This body carries a micro servo's drive, in a 21.8 x 12 mm cut-out. From mid-case at deck height, x toward the output: a 6 x 10 mm motor hangs at x = -7.1, its face at z = -1.3, with a 2.32 mm pinion rising from it. A 1.2 x 10 mm gear pin at x = -1.3 tops out at z = 7.4, takes 20 N sideways and is also held at its top. Gear 1, the lowest on it, has its underside at z = 0.2. A 1.3 mm shaft turns at x = 4.9, its 2 mm collar on the deck. Below it an 8.2 mm potentiometer meets z = -1.3; two clips 4.68 mm wide, centred on x = 4.0, hook inward at y = ±4.05, z = -0.5. An 8.7 mm wide board has its top at z = -10.1, and a cap, 9.5 mm wide inside, closes at z = -9.1. Corner screws, 1 mm, stand at (±9.65, ±4.75): the (+, +) diagonal continues into the cover, the other ends at z = -5.85, below the cover's two locating sockets, both 1.02 mm wide, the (-, +) one 0.3 mm longer toward the other. Humid air; 300,000 a year.

Everything hangs from one deck, so a single moulding sets all three axes. Nylon fills the walls, which thin to about 0.5 mm beside the screws, clips and motor. The deck is 1.3 mm thick, as the motor and potentiometer faces require.

The motor glues into a bore of 6.04 mm that opens downward with the draft. The gear pin presses into a 1.16 mm hole, 2.75 mm deep, and a 2.8 mm boss under the deck gives it that depth. The shaft's hole is 1.33 mm for free running.

Two windows 4.7 mm long take the clips, with ledges 0.15 mm below the barbs. Four crush ribs bite 0.02 mm into the potentiometer and keep it from turning. Four wall ribs run down to the board and stop its upward movement.

One diagonal has clear screw holes. The other has pilot holes below and pointed 1 mm pegs above, which guide the cover into place.

CAD program (CadQuery, mm):

```python
"""Middle case. Here z = 0 is the seam with the cap; the deck, the brief's zero, is at z = 9.1."""

import math
import cadquery as cq

LENGTH, WIDTH, CORNER_R = 21.5, 11.7, 0.55
SEAM_Z, DECK_Z = 5.5, 14.6
DRAFT = 0.5
SLOPE = math.tan(math.radians(DRAFT))
WALL = 1.1
EDGE_R = 0.2
LEAD_IN = 0.15
INSIDE_R, FLOOR_R = 0.35, 0.25
POST = 2.2  # side of the screw posts in the corners
MOTOR_X, PIN_X, OUTPUT_X = -7.1, -1.3, 4.9
GEAR_1_Z = 0.2
SNUG = 0.05
RUNNING_PLAY = 0.03
FREE_PLAY = 0.1
PRESS = 0.04
PIN_D, PIN_L = 1.2, 10
PIN_TOP = 7.4
SHAFT_D = 1.3
MOTOR_D = 6
GLUE_GAP = 0.04
POT_D = 8.2
BARB = 0.3
MIDDLE_H = DECK_Z - SEAM_Z
DECK_T = 1.3
PINION_HOLE_D = 3.5
WINDOW_X, WINDOW_L, WINDOW_IN, WINDOW_OUT = 4.0, 4.7, 4.05, 5.25
LEDGE_Y, LEDGE_DEPTH = WINDOW_IN + BARB, 0.65
SLEEVE_D = 7.4
PIN_BOSS_D, PIN_BOSS_H, RIB_T = 2.8, 2.6, 0.8
CRADLE_W, CRADLE_D, CRADLE_H, CRADLE_RIB = 4.0, 10.4, 1.5, 0.55
CRUSH_R, CRUSH_ANGLE = 0.2, 24  # four crush ribs in the cradle
CORNER_X, CORNER_Y = 9.65, 4.75
LONG_SCREWS = [(CORNER_X, CORNER_Y), (-CORNER_X, -CORNER_Y)]
SHORT_SCREWS = PEGS = [(CORNER_X, -CORNER_Y), (-CORNER_X, CORNER_Y)]
PEG_D, PEG_H, PEG_POINT, PEG_TIP_D = 1.0, 1.25, 0.6, 0.3
CLEAR_D = 1.1
SCREW_PITCH = 0.25
PILOT_D, PILOT_L = 0.8, 6.0  # the forming hole of M1 x 0.25
NOTCH_H = 1.0
SEAT_X = (-2.9, 7.2)
HOLD_Y = 3.9
BOARD_T = 0.8
WIRE_D = 1.0
LEAD_Z = SEAM_Z - NOTCH_H / 2
BOARD_Z = LEAD_Z - WIRE_D / 2 - BOARD_T


def polar(radius, angle):
    return radius * math.cos(angle), radius * math.sin(angle)


def case_outline():
    return cq.Sketch().rect(LENGTH, WIDTH).vertices().fillet(CORNER_R)


def pilot_hole(depth):
    """For a screw that forms its own thread: drafted, with a lead-in one pitch deep."""
    hole = cq.Solid.makeCone(PILOT_D / 2 + SCREW_PITCH * SLOPE, PILOT_D / 2 - depth * SLOPE, depth)
    lead_in = cq.Solid.makeCone(CLEAR_D / 2, PILOT_D / 2 - SCREW_PITCH * SLOPE, SCREW_PITCH)
    return cq.Workplane(obj=hole).union(cq.Workplane(obj=lead_in))


def rims(part, z, diameter):
    """The round edges of that diameter at that height."""
    return part.edges("%CIRCLE").filter(
        lambda e: abs(e.Center().z - z) < 1e-3 and abs(2 * e.radius() - diameter) < 0.01
    )


under = MIDDLE_H - DECK_T
lean = under * SLOPE
deck = cq.Workplane("XY", origin=(0, 0, MIDDLE_H))

case = (
    cq.Workplane("XY")
    .placeSketch(case_outline())
    .extrude(MIDDLE_H, taper=DRAFT)
    .edges("<Z")
    .chamfer(EDGE_R / 2)
    .edges(">Z")
    .fillet(EDGE_R)
)

# Room for the potentiometer, beside the motor's sleeve
left, post_x, right = POST - LENGTH / 2, LENGTH / 2 - POST, LENGTH / 2 - WALL
post_y, side = WIDTH / 2 - POST, WIDTH / 2 - WALL
sleeve_y = math.sqrt((SLEEVE_D / 2) ** 2 - (left - MOTOR_X) ** 2)
room_outline = (
    cq.Workplane("XY")
    .moveTo(left, sleeve_y)
    .threePointArc((MOTOR_X + SLEEVE_D / 2, 0), (left, -sleeve_y))
    .lineTo(left, -side)
    .lineTo(post_x, -side)
    .lineTo(post_x, -post_y)
    .lineTo(right, -post_y)
    .lineTo(right, post_y)
    .lineTo(post_x, post_y)
    .lineTo(post_x, side)
    .lineTo(left, side)
    .close()
    .val()
)
room = (
    cq.Workplane("XY")
    .placeSketch(cq.Sketch().face(room_outline).vertices().fillet(INSIDE_R))
    .extrude(under, taper=DRAFT)
    .edges(">Z")
    .fillet(FLOOR_R)
)
case = case.cut(room)
case = case.cut(
    cq.Workplane("XY", origin=(MOTOR_X, 0, 0))
    .circle((MOTOR_D + GLUE_GAP) / 2 + lean)
    .extrude(under, taper=DRAFT)
)

# Under the deck: the pin's boss with its rib, and the potentiometer's cradle, whose crush ribs grip it
pin_boss = (
    cq.Workplane("XY", origin=(PIN_X, 0, under))
    .circle(PIN_BOSS_D / 2)
    .extrude(-PIN_BOSS_H)
    .moveTo(-PIN_BOSS_D / 2, 0)
    .rect(PIN_BOSS_D / 2, RIB_T)
    .extrude(-PIN_BOSS_H)
)
cradle_outline = (
    cq.Sketch()
    .rect(CRADLE_D, CRADLE_W)
    .circle((POT_D + FREE_PLAY) / 2, mode="s")
    .push([(CRADLE_D / 2, 0)])
    .rect(CRADLE_D, CRADLE_W - 2 * CRADLE_RIB, mode="s")
    .reset()
    .rarray(*polar(POT_D - PRESS + 2 * CRUSH_R, math.radians(CRUSH_ANGLE)), 2, 2)
    .circle(CRUSH_R)
    .reset()
    .clean()
)
cradle = cq.Workplane("XY", origin=(OUTPUT_X, 0, under)).placeSketch(cradle_outline).extrude(-CRADLE_H)
case = case.union(pin_boss).union(cradle)

# Four ribs down the walls: the board seats on their ends, which enter the cap and locate it
inner, end = WIDTH / 2 - WALL, BOARD_Z + BOARD_T - SEAM_Z
for x in SEAT_X:
    rib = (
        cq.Workplane("YZ", origin=(x, 0, 0))
        .polyline([
            (HOLD_Y, end), (inner - SNUG - EDGE_R, end), (inner - SNUG, end + 2 * EDGE_R), (inner - SNUG, 0),
            (inner + EDGE_R, 0), (inner + EDGE_R, under), (HOLD_Y - lean, under),
        ])
        .close()
        .extrude(RIB_T / 2, both=True)
    )
    case = case.union(rib).union(rib.mirror("XZ"))

# In the deck: the boss that gear 1 runs on, the sensor shaft's bearing and the pin's hole, both led in from above
case = case.union(
    cq.Workplane("XY", origin=(PIN_X, 0, MIDDLE_H)).circle(PIN_BOSS_D / 2).extrude(GEAR_1_Z - SNUG)
)
case = case.copyWorkplane(deck).pushPoints([(OUTPUT_X, 0)]).hole(SHAFT_D + RUNNING_PLAY)
case = case.cut(
    cq.Workplane("XY", origin=(PIN_X, 0, MIDDLE_H + PIN_TOP - PIN_L)).circle((PIN_D - PRESS) / 2).extrude(PIN_L)
)
case = rims(case, MIDDLE_H + GEAR_1_Z - SNUG, PIN_D - PRESS).chamfer(LEAD_IN)
case = rims(case, MIDDLE_H, SHAFT_D + RUNNING_PLAY).chamfer(LEAD_IN / 2)
case = case.copyWorkplane(deck).pushPoints([(MOTOR_X, 0)]).hole(PINION_HOLE_D)

# A window each side for the potentiometer's clips, with a channel up the wall and a ledge for the barb; the clips fit between both ends
case = case.cut(
    cq.Workplane("XY", origin=(WINDOW_X, 0, 0))
    .rarray(1, WINDOW_OUT + WINDOW_IN, 1, 2)
    .rect(WINDOW_L + 2 * lean, WINDOW_OUT - WINDOW_IN)
    .extrude(under, taper=DRAFT)
)
for inner, depth in ((LEDGE_Y, DECK_T), (WINDOW_IN, LEDGE_DEPTH)):
    case = case.cut(
        cq.Workplane("XY", origin=(WINDOW_X, 0, MIDDLE_H))
        .rarray(1, WINDOW_OUT + inner, 1, 2)
        .rect(WINDOW_L, WINDOW_OUT - inner)
        .extrude(-depth)
    )

# The long screws pass clear
case = case.copyWorkplane(deck).pushPoints(LONG_SCREWS).hole(CLEAR_D)
case = case.cut(
    cq.Workplane("XY").pushPoints(LONG_SCREWS).circle(CLEAR_D / 2 + lean).extrude(under, taper=DRAFT)
)

# The short screws' pilot holes
for x, y in SHORT_SCREWS:
    case = case.cut(pilot_hole(PILOT_L).translate((x, y, 0)))

# Pegs that locate the cover
peg = (
    cq.Workplane("XZ")
    .polyline([(0, 0), (PEG_D / 2, 0), (PEG_D / 2, PEG_H - PEG_POINT), (PEG_TIP_D / 2, PEG_H), (0, PEG_H)])
    .close()
    .revolve(360, (0, 0, 0), (0, 1, 0))
)
for x, y in PEGS:
    case = case.union(peg.translate((x, y, MIDDLE_H)))

result = case
```
